- The roof of a robot's sensor tower. It carries a lidar on a riser, and the controls that people reach for.
- Origin at the tower's centre: x lengthwise, y across.
- Two side walls, 236 mm apart outside and 152 long, have flanges turned in by 26 mm with M4 threads at x ±60, y ±102.
- Riser: foot 120 × 96, M4 screws from above at x ±54, y ±32. It is hollow; an inertial sensor stands inside on two M3 screws at x -16, y ±24.
- Stop button: 22 mm thread, at x -38, y 88, where one flange is cut away for its nut. Its head is 40 mm across.
- Also to place: a 16 mm push button with a 19 mm nut, and two aerials with 1/4 inch threads and 8 mm nuts.
- Hands push sideways on the edge with 170 N.
- Outdoors. 60 a year.

Everything here screws down flat, so a flat plate does it: 5052 aluminium, 152 × 236 × 3 mm, laser cut and powder coated. Loaded in its own plane by the sideways push, it ties the two walls together and needs no folded edge.

The four outer holes are 5.5 mm for M4 screws, which takes up the scatter of the folded walls. Riser and sensor have clinch nuts pressed in from below, through holes of 5.4 and 4.2 mm. Both can then be taken off from above, without reaching into the tower.

The stop button's hole is 22.4 mm, over the cut in the flange. The push button goes to the other side, at y -76. One aerial stands at x -68, y 8, beside the riser's foot, and the other at x 6, y 82. Those two places and the push button's keep their nuts inside the flanges' edges at y ±92, so each nut bears on this plate alone.

The model, in CadQuery:

```python
"""Tower top."""

import cadquery as cq

SIDES = (-1, 1)
CLEAR = {3: 3.4, 4: 4.5, 5: 5.5, 6: 6.6}  # clearance holes by thread
WIDE = {4: 5.5, 5: 6.6}  # clearance holes that take up the scatter of bends and welds
CLINCH = {3: 4.2, 4: 5.4, 5: 6.4, 6: 8.7}  # holes for clinch nuts by thread
TOWER_W = 236
TOWER_TOP_L = 152
TOP_T = 3
TOWER_SCREW_Y = TOWER_W / 2 - 16
TOP_SCREW_X = 60
STOP_AT = (-38, 88)
STOP_D = 22
RELEASE_AT, RELEASE_D = (0, -76), 16  # the flush button that frees the brakes
AERIALS = [(-68, 8), (6, 82)]
RISER_HOLES = [(x * 54, y * 32) for x in SIDES for y in SIDES]
IMU_AT = (-16, 0)
IMU_EARS = 24


def ears(at, dx=0, dy=0):
    """The two screw holes of a unit that stands at this place."""
    return [(at[0] + s * dx, at[1] + s * dy) for s in SIDES]


TOP_HOLES = [(x * TOP_SCREW_X, y * TOWER_SCREW_Y) for y in SIDES for x in SIDES]

top = cq.Workplane("XY").box(TOWER_TOP_L, TOWER_W, TOP_T, centered=(True, True, False)).edges("|Z").fillet(2)
for holes, d in ((TOP_HOLES, WIDE[4]), (RISER_HOLES, CLINCH[4]), (ears(IMU_AT, dy=IMU_EARS), CLINCH[3]),
                 ([STOP_AT], STOP_D + 0.4), ([RELEASE_AT], RELEASE_D + 0.4), (AERIALS, CLEAR[6])):
    top = top.faces(">Z").workplane(origin=(0, 0, 0)).pushPoints(holes).hole(d)

result = top
```
